Flat wooden frames are laid one on another by a handling arm. This upright keeps the side of the stack in line and carries one end of the beam beneath it.

- Datum: the floor.
- It stands on a foot plate 10 mm thick.
- A 70 mm square beam butts against its side, with its top at 829 mm.
- The stack's edge runs 3 mm from that same side. Frames arrive up to 2,250 mm high and may brush the post with 200 N.
- It should give way by less than 3 mm, or the stack creeps out of line.
- Top open to view; people walk past.
- 24 a year.

Stiffness decides this one. Above the beam the post is a free cantilever of 1,421 mm. A 70 x 70 x 4 mm tube has about 72 cm⁴, so 200 N at the top frame moves it 1.3 mm, at 14 MPa. Bending below the beam adds about 0.5 mm.

The 70 mm width also matches the beam that butts against it, which can be welded all round. One flat face serves as both beam seat and stack guide, so nothing is added to the tube.

It is S235 tube, sawn square to 2,340 mm. On its foot it reaches 2,350 mm, 100 mm above the highest frame, so an arriving frame meets a side and not an end. The top edges are broken 0.3 mm; the lower end stays square for its weld.

CAD program (OpenSCAD, mm):

```openscad
// Back post, drawn lying along x: x = 0 is its lower end, which stands on the foot plate 10 mm above the floor, and +x is up.

$fn = 96;

EDGE_BREAK = 0.3;
BASE_TUBE = [70, 70, 4];
FOOT = [160, 10];
BACK_POST_H = 2350;
eps = 0.01;

length = BACK_POST_H - FOOT[1];

w = BASE_TUBE[0];
h = BASE_TUBE[1];
wall = BASE_TUBE[2];

// A bar with rounded corners along z, whose sides move out by flare up to its top.
module bar(w, h, r, length, flare = 0) {
    hull()
        for (x = [-1, 1], y = [-1, 1])
            translate([x * (w / 2 - r), y * (h / 2 - r), 0])
                cylinder(r1 = r, r2 = r + flare, h = length);
}

module outside() {
    hull() {
        bar(w, h, 2 * wall, length - EDGE_BREAK);
        translate([0, 0, length - EDGE_BREAK])
            bar(w, h, 2 * wall, EDGE_BREAK, -EDGE_BREAK);
    }
}

module bore() {
    translate([0, 0, -eps])
        bar(w - 2 * wall, h - 2 * wall, wall, length + 2 * eps);
    translate([0, 0, length - EDGE_BREAK])
        bar(w - 2 * wall, h - 2 * wall, wall, EDGE_BREAK + eps, EDGE_BREAK + eps);
}

rotate([90, 0, 90])
    difference() {
        outside();
        bore();
    }
```
